When our aircraft slides to a stop in a crosswind it can lean onto one wing tip. Something cheap should touch the grass there before the winglet does.

The place is under the wing, 1,177 mm from the centreline and 1,860 mm aft of the nose tip. A block 10 mm wide backs the thin lower skin there, from 1,173 to 1,183 mm out; elsewhere the skin is unsupported. The skin is gently curved fore and aft. Level on the ground, the wing's underside is about 205 mm up at this point. We want contact at 10 to 12° of roll, and the tip lies about 876 mm from the line it rolls about.

Plan on 40 N upward and 20 N of drag from the grass. It should give a little. Two on each aircraft, 120 a year.

At 11° the tip drops 170 to 175 mm, so the skid must reach about 30 mm below the skin. A solid lump that deep would be heavy and hard, so I make a bow: a curved runner on a thin foot, open between them, which can flex.

Sintered PA12 slides well enough on grass, and its foot can follow the skin's curve exactly. The piece is 10 mm wide, to match the block behind the skin, and 96 mm long. That gives 960 mm² of glue, so 20 N of drag is only 0.02 MPa.

The foot is 1.5 mm thick and the runner 3 mm at its lowest point. Even taken as a flat beam held at both ends over 87 mm, the runner sees about 29 MPa under 40 N, and its arch lowers that. The curve runs up to the skin at both ends, so grass has no edge to catch.

CAD program (CadQuery, mm):

```python
"""Tip skid. A bow on a foot that is bonded to the lower skin.

The finished piece lies on its side: x runs aft from the nose tip, y up from the wing's chord plane,
and z along the span from the skid's middle, which is 1177 mm from the centreline.
In the functions and in TIP_SKID_AT, x is the distance from the centreline and y the distance aft.
"""

import math
import cadquery as cq

SPAN = 2400
BOND = 0.12  # glue line
STOP_WALL = 1.5
TIP_SKID_AT, TIP_SKID, TIP_SKID_WALL = (1177, 1860), (10, 96, 30), 3  # under each tip block, where it meets the ground before the winglet does
ROOT_X = 106.6
LE_CRANK, LE_SWEEP, LE_BLEND = (513, 1456), (61, 18.5), 70
TE_CRANK, TE_SWEEP, TE_BLEND = (590, 2155), (-22, -7.5), 60
TE_ROOT, TE_ROOT_BLEND = 215, 25  # inboard of this the trailing edge runs square
ROOT_HALF, TIP_HALF, TE_HALF = 48, 18, 1.1  # half thicknesses
FOIL_NOSE, FOIL_TAIL = 0.07, 2.8  # wing section


def tan(degrees):
    return math.tan(math.radians(degrees))


def steps(first, last, count):
    return [first + (last - first) * k / count for k in range(count + 1)]


def bend(distance, blend):
    """A ramp that starts at 0, rounded over the blend."""
    return blend * math.log1p(math.exp(distance / blend))


def leading_edge(x):
    inner, outer = map(tan, LE_SWEEP)
    return LE_CRANK[1] + outer * (x - LE_CRANK[0]) - (inner - outer) * bend(LE_CRANK[0] - x, LE_BLEND)


def trailing_edge(x):
    inner, outer = map(tan, TE_SWEEP)
    return TE_CRANK[1] + outer * (x - TE_CRANK[0]) - (inner - outer) * bend(TE_CRANK[0] - x, TE_BLEND) + inner * bend(TE_ROOT - x, TE_ROOT_BLEND)


def foil(t, half, tail=TE_HALF):
    """Half the thickness at the share t of the chord."""
    return tail * t + half * math.sqrt(1 - math.exp(-t / FOIL_NOSE)) * (1 - t ** FOIL_TAIL)


def wing_surface(x, t):
    half = TIP_HALF + (ROOT_HALF - TIP_HALF) * ((SPAN / 2 - x) / (SPAN / 2 - ROOT_X)) ** 1.3
    return cq.Vector(x, leading_edge(x) + t * (trailing_edge(x) - leading_edge(x)), foil(t, half))


def wing_normal(x, t):
    return (wing_surface(x + 0.1, t) - wing_surface(x - 0.1, t)).cross(wing_surface(x, t + 1e-7) - wing_surface(x, t)).normalized()


def share(x, y):
    return (y - leading_edge(x)) / (trailing_edge(x) - leading_edge(x))


def wing_half(x, y, inset=0):
    """Height of the upper surface, or of one inset under it, aft of the nose."""
    return wing_surface(x, share(x, y)).z - inset / wing_normal(x, share(x, y)).z


def sides(half):
    return -half, half


(x, y), (width, length, depth) = TIP_SKID_AT, TIP_SKID


def foot(half, below):
    return [(at, -max(wing_half(x + side, at, -BOND) for side in sides(width / 2)) - below) for at in steps(y - half, y + half, 6)]


bow = cq.Workplane("XY")
for line, sag in (
    (foot(length / 2, 0), depth),
    (foot(length / 2 - 1.5 * TIP_SKID_WALL, STOP_WALL), depth - STOP_WALL - TIP_SKID_WALL),
):
    bow = (
        bow.spline(line, parameters=list(range(len(line))))
        .threePointArc((line[3][0], line[3][1] - sag), line[0])
        .wire()
    )

result = bow.extrude(width / 2, both=True)
```
